One piece must hold the whole belt drive of a robot's 54 kg carriage. Datum: belt's mid-plane (y 0), top of the carriage plate (z 0), drive's middle (x 0). Two 10 mm idler pins with 13 mm feet are pressed in at x ±26, z 0, their collars seated at y 16. The pulley shaft lies at z 68 in two bearings, 42 × 13 mm, kept in by a plate with M4 at x ±34. Its reduction wheel begins at y 62. The motor (80 mm flange, pilot 70, M6 on a 90 circle, shaft 35 long, pointing to +y) sits at z 167.5 and needs 3 mm of vertical travel; its pinion spans y 62 to 82. The plate, 15 mm thick, has a window to x ±42.2 and y 60.2, and M6 threads at x ±55, y 24 and 52. The belt loads the pulley with 1.1 kN. 300 a year.

Shaft, idlers and motor must stay parallel for the belts to track, so I cut all their seats in one set-up, in one block of 6061.

The block is 44 mm thick, from y 16 to 60. That sets the bearings' middles 28 mm apart, with the pulley 22.5 mm in front of the first, which takes 1,100 × 50.5 / 28 = 2 kN from the belt. A 3 mm lip stops the rear bearing, and the retaining plate closes the front.

The idler pins lie level with the plate's top, so a tongue 84 mm wide reaches down through the window to give them metal all round. Feet 14 mm thick spread to 128 mm for the four M6 bolts.

At full thickness the motor's shaft would end inside the block. The upper part is therefore cut back to a 10 mm web at the rear, and the shaft reaches through the pinion. Slots give the motor its 3 mm, and slots behind them keep its nuts from turning.

CAD program (build123d, mm):

```python
"""Z drive block. x and y are the brief's; z 0 lies 44 mm below the top of the carriage plate (DECK)."""

import math
from typing import NamedTuple
from build123d import *

RIGHT = (1, 0, 0)
BACK = (0, 1, 0)
FRONT = (0, -1, 0)
UP = (0, 0, 1)
DOWN = (0, 0, -1)
PITCH = {3: 0.5, 4: 0.7, 5: 0.8, 6: 1, 8: 1.25, 10: 1.5}
CLEARANCE = {3: 3.4, 4: 4.5, 5: 5.5, 6: 6.6, 8: 9, 10: 11, 12: 13.5}
COUNTERBORE = {4: 8, 5: 10, 6: 11}
LEAD_IN = 0.4
DRILL_POINT = 0.3  # height of a 118 degree point, in diameters


class Bore(NamedTuple):
    """A hole from its mouth: drilled d x depth, then tapped, reamed, counterbored or countersunk."""

    at: tuple
    along: tuple
    d: float
    depth: float
    through: bool = True
    tap: float = 0
    pitch: float = 0
    ream: float = 0
    finished: float = 0
    seat_d: float = 0
    seat: float = 0
    sink: float = 0


def clear(m, at, along, depth, seat=0, sunk=False):
    return Bore(at, along, CLEARANCE[m], depth, seat_d=COUNTERBORE[m] if seat else 0, seat=seat, sink=2.24 * m if sunk else 0)


def tapped(m, at, along, depth, through=False, pitch=None):
    pitch = pitch or PITCH[m]
    return Bore(at, along, round(m - pitch, 1), depth if through else depth + 3 * pitch, through, tap=m, pitch=pitch, finished=depth)


def reamed(d, at, along, depth, through=False):
    return Bore(at, along, d - 0.3, depth if through else depth + 0.55, through, ream=d, finished=depth, sink=d + 2 * LEAD_IN)


def grid(us, vs):
    return [(u, v) for u in us for v in vs]


def both(size):
    return (-size, size)


def frame(origin, x_dir, z_dir):
    return Location(Plane(origin, x_dir, z_dir))


def spot(place, *point):
    return tuple(round(v, 4) for v in (place * Pos(*point)).position)


def heading(place, way):
    return tuple(round(v, 6) for v in (place * Pos(*way)).position - place.position)


def sin(degrees):
    return math.sin(math.radians(degrees))


def cos(degrees):
    return math.cos(math.radians(degrees))


class Guide(NamedTuple):
    w: float
    h: float
    screw: int
    hole: float
    seat_d: float
    seat: float
    block_w: float
    height: float
    body: float
    length: float
    across: float
    along: float
    thread: float


GUIDE_20 = Guide(20, 17.5, 5, 6, 9.5, 8.5, 44, 30, 50.5, 77.5, 32, 36, 8)  # ISO 12090 size 20
RAIL_SEAT = 1
BELT_W = 25
BEARING_6302 = (15, 23.7, 42, 13)


class Motor(NamedTuple):
    """A servo motor on the usual 60 or 80 mm flange."""

    w: float
    pilot: float
    circle: float
    screw: int
    shaft_d: float
    shaft: float
    rotor_d: float
    rotor_l: float
    length: float


Z_SERVO = Motor(80, 70, 90, 6, 19, 35, 44, 52, 108)  # the traverse's 54 kg act on it with 12 times its rotor's inertia


def flange_holes(circle):
    return grid(both(circle / 2 * cos(45)), both(circle / 2 * sin(45)))


IDLER_D = 40
IDLER_W = 26
PIN_D = 10
PIN_FOOT = 13
PIN_COLLAR = 3
DRIVE_FACE = IDLER_W / 2 + PIN_COLLAR  # from a belt's middle to the face that carries its wheels


class Omega(NamedTuple):
    """A belt's way round two idlers and a pulley: x along the belt, y off its back, z across it."""

    idlers: tuple
    pulley: float
    width: float


Z_OMEGA = Omega((-26, 26), 88, BELT_W)


def pin_holes(place, omega, depth=PIN_FOOT + 1, through=False):
    return [reamed(PIN_D, spot(place, u, IDLER_D / 2, -DRIVE_FACE), heading(place, DOWN), depth, through) for u in omega.idlers]


Z_BELT_Z = 24
PLATE_Z = GUIDE_20.height - RAIL_SEAT
PLATE_T = 15
DECK = PLATE_Z + PLATE_T
Z_DRIVE = frame((0, 0, Z_BELT_Z), RIGHT, FRONT)
DRIVE_W, DRIVE_T, DRIVE_FEET, FEET_T, DRIVE_NECK, DRIVE_WEB, DRIVE_TOP = 84, 44, 128, 14, 140, 10, 256
Z_SHAFT_Z, STAGE_CENTRES = Z_BELT_Z + Z_OMEGA.pulley, 99.5  # closed belt of 450
DRIVE_BACK = DRIVE_FACE + DRIVE_T
SHAFT_LIP = 3
LIP_D = 36
RETAINER_SCREW = 34
FEET_X = DRIVE_FEET / 2 - 9
DRIVE_BOLTS = [clear(6, (x, y, DECK + FEET_T), DOWN, FEET_T) for x, y in grid(both(FEET_X), (DRIVE_FACE + 8, DRIVE_BACK - 8))]
Z_MOTOR_Z, MOTOR_SHIFT = Z_SHAFT_Z + STAGE_CENTRES, 3  # the motor slides in slots to stretch the stage belt
NUT_SLOT, NUT_SLOT_DEPTH = (7, 10.2), 5  # keeps an M6 nut from turning
Z_MOTOR_SCREWS = [(u, Z_MOTOR_Z + v) for u, v in flange_holes(Z_SERVO.circle)]
DRIVE_HOLES = [*DRIVE_BOLTS, *pin_holes(Z_DRIVE, Z_OMEGA), *[tapped(4, (x, DRIVE_FACE, Z_SHAFT_Z), BACK, 9) for x in both(RETAINER_SCREW)]]
CUT = Mode.SUBTRACT
FAR = 2000


def slab(x0, x1, y0, y1, z0, z1, mode=Mode.ADD):
    with Locations(((x0 + x1) / 2, (y0 + y1) / 2, (z0 + z1) / 2)):
        Box(abs(x1 - x0), abs(y1 - y0), abs(z1 - z0), mode=mode)


def rod(d, at, along, length, mode=Mode.ADD):
    with Locations(Plane(at, z_dir=along)):
        Cylinder(d / 2, length, align=(Align.CENTER, Align.CENTER, Align.MIN), mode=mode)


def outline(*corners):
    """A polygon; a third number rounds that corner."""
    with BuildSketch(mode=Mode.PRIVATE) as sketch:
        with BuildLine():
            Polyline(*[c[:2] for c in corners], close=True)
        make_face()
        for x, y, r in (c for c in corners if len(c) > 2 and c[2]):
            fillet(sketch.vertices().sort_by_distance((x, y, 0))[0], r)
    return sketch.sketch


def slot(u, v, centres, width, angle=0):
    with BuildSketch(mode=Mode.PRIVATE) as sketch:
        with Locations((u, v)):
            SlotCenterToCenter(centres, width, rotation=angle)
    return sketch.sketch


def prism(sketch, axis, start, end, mode=Mode.ADD):
    """Extrudes a sketch along x (drawn in y, z), y (drawn in x, z) or z."""
    plane, way = {"x": (Plane.YZ.offset(start), RIGHT), "y": (Plane.XZ.offset(-start), BACK), "z": (Plane.XY.offset(start), UP)}[axis]
    extrude(plane * sketch, end - start, dir=way, mode=mode)


def drill(holes):
    tools = []
    for h in holes:
        past = 0.5 * h.through
        steps = [(h.d / 2, h.depth + past), (0, h.depth + (past or DRILL_POINT * h.d))]
        size = h.tap or h.ream
        if size:
            steps = [(size / 2, h.depth + past), steps[1]] if h.through else [(size / 2, h.finished), (h.d / 2, h.finished), *steps]
        r = steps[0][0]
        if h.seat:
            mouth = [(h.seat_d / 2, -0.5), (h.seat_d / 2, h.seat), (r, h.seat)]
        elif h.sink:
            mouth = [(h.sink / 2, -0.5), (h.sink / 2, 0), (r, h.sink / 2 - r)]
        else:
            mouth = [(r, -0.5)]
        section = Face(Wire.make_polygon([(u, 0, w) for u, w in [(0, -0.5), *mouth, *steps]]))
        tools.append(Plane(h.at, z_dir=h.along) * Solid.revolve(section, 360, Axis.Z))
    add(tools, mode=CUT)


half, feet, shoulder = DRIVE_W / 2, DRIVE_FEET / 2, DECK + FEET_T
side = [(half, PLATE_Z), (half, DECK), (feet, DECK), (feet, shoulder), (half, shoulder, 7.5), (half, DRIVE_TOP, 12)]
with BuildPart() as block:
    prism(outline(*side, *[(-c[0], *c[1:]) for c in side[::-1]]), "y", DRIVE_FACE, DRIVE_BACK)
    slab(-feet, feet, 0, DRIVE_BACK - DRIVE_WEB, DRIVE_NECK, FAR, CUT)
    rod(BEARING_6302[2], (0, DRIVE_FACE, Z_SHAFT_Z), BACK, DRIVE_T - SHAFT_LIP, CUT)
    rod(LIP_D, (0, DRIVE_FACE, Z_SHAFT_Z), BACK, DRIVE_T, CUT)
    prism(slot(0, Z_MOTOR_Z, MOTOR_SHIFT, Z_SERVO.pilot + 0.1, 90), "y", DRIVE_FACE, DRIVE_BACK, CUT)
    for x, z in Z_MOTOR_SCREWS:
        prism(slot(x, z, MOTOR_SHIFT, CLEARANCE[Z_SERVO.screw], 90), "y", DRIVE_FACE, DRIVE_BACK, CUT)
        prism(slot(x, z, *NUT_SLOT, 90), "y", DRIVE_BACK - NUT_SLOT_DEPTH, DRIVE_BACK, CUT)
    drill(DRIVE_HOLES)

result = block.part
```
